Three wires, each 1.2 mm in diameter and lying side by side at 1.25 mm pitch, leave a servo's housing through its end wall. This part closes the opening round them against dust, keeps the edge from chafing them and holds the lead when someone tugs at it. The wall is 1.8 mm thick there, but over the lowest 1.7 mm of the opening its outside leans in by 16°, which leaves 1.3 mm at the opening's floor. The opening is 5.6 mm wide and 3.2 mm high, centred on the wires; its upper side is open until another part of the housing is screwed down over it. Grease from the gears may reach it. The wires are threaded through before they are soldered. 30,000 a year are needed.

Nitrile rubber stands grease and is soft enough to seal by being squeezed. The neck is 6.0 × 3.6 mm, 0.4 mm more than the opening each way, so closing the housing presses it against all four sides. It is as long as the wall is thick above the lean; at the opening's floor the nose stands 0.5 mm off the wall, and the neck still bears on 1.3 mm.

Inside the wall a flange 7.4 mm wide and 1 mm thick overlaps the opening by 0.9 mm at each side, and takes the pull on the lead. Outside, a nose of the same width tapers to 6 mm over 2.2 mm and supports the wires where they bend.

The passage is a single flat slot, 3.7 × 1.2 mm, which is the outline of the three wires together. It grips them side by side and needs one slide in the mould rather than three thin pins. The mould parts at the height of the lead.

The model, in build123d:

```python
"""Lead grommet. Its neck is squeezed both ways in the notch, and grips the wires. Origin: the middle of the lead, on the outside of the end wall."""

from build123d import *

BREAK = 0.1
NOTCH_WIDE, NOTCH_HIGH, NOTCH_WALL = 5.6, 3.2, 1.8
GROMMET_WIDE, GROMMET_NOSE, GROMMET_TIP, GROMMET_FLANGE, GROMMET_ROUND, GROMMET_SQUEEZE = 7.4, 2.2, 6, 1, 0.6, 0.4
WIRE_D = 1.2
WIRE_PITCH = 1.25


def lead_way():
    """The grommet's passage, which grips the three wires side by side."""
    with BuildSketch(Plane.YZ) as way:
        SlotOverall(2 * WIRE_PITCH + WIRE_D, WIRE_D)
    return way.sketch


high = NOTCH_HIGH + GROMMET_SQUEEZE
with BuildPart() as grommet:
    for x, wide, tall in ((-GROMMET_NOSE, GROMMET_TIP, high - 2 * BREAK), (0, GROMMET_WIDE, high)):
        with BuildSketch(Plane.YZ.offset(x)):
            RectangleRounded(wide, tall, GROMMET_ROUND)
    loft()
    with BuildSketch(Plane.YZ):
        Rectangle(NOTCH_WIDE + GROMMET_SQUEEZE, high)
    extrude(amount=NOTCH_WALL)
    with BuildSketch(Plane.YZ.offset(NOTCH_WALL)):
        RectangleRounded(GROMMET_WIDE, high, GROMMET_ROUND)
    extrude(amount=GROMMET_FLANGE)
    extrude(lead_way(), GROMMET_WIDE, both=True, mode=Mode.SUBTRACT)

result = grommet.part
```
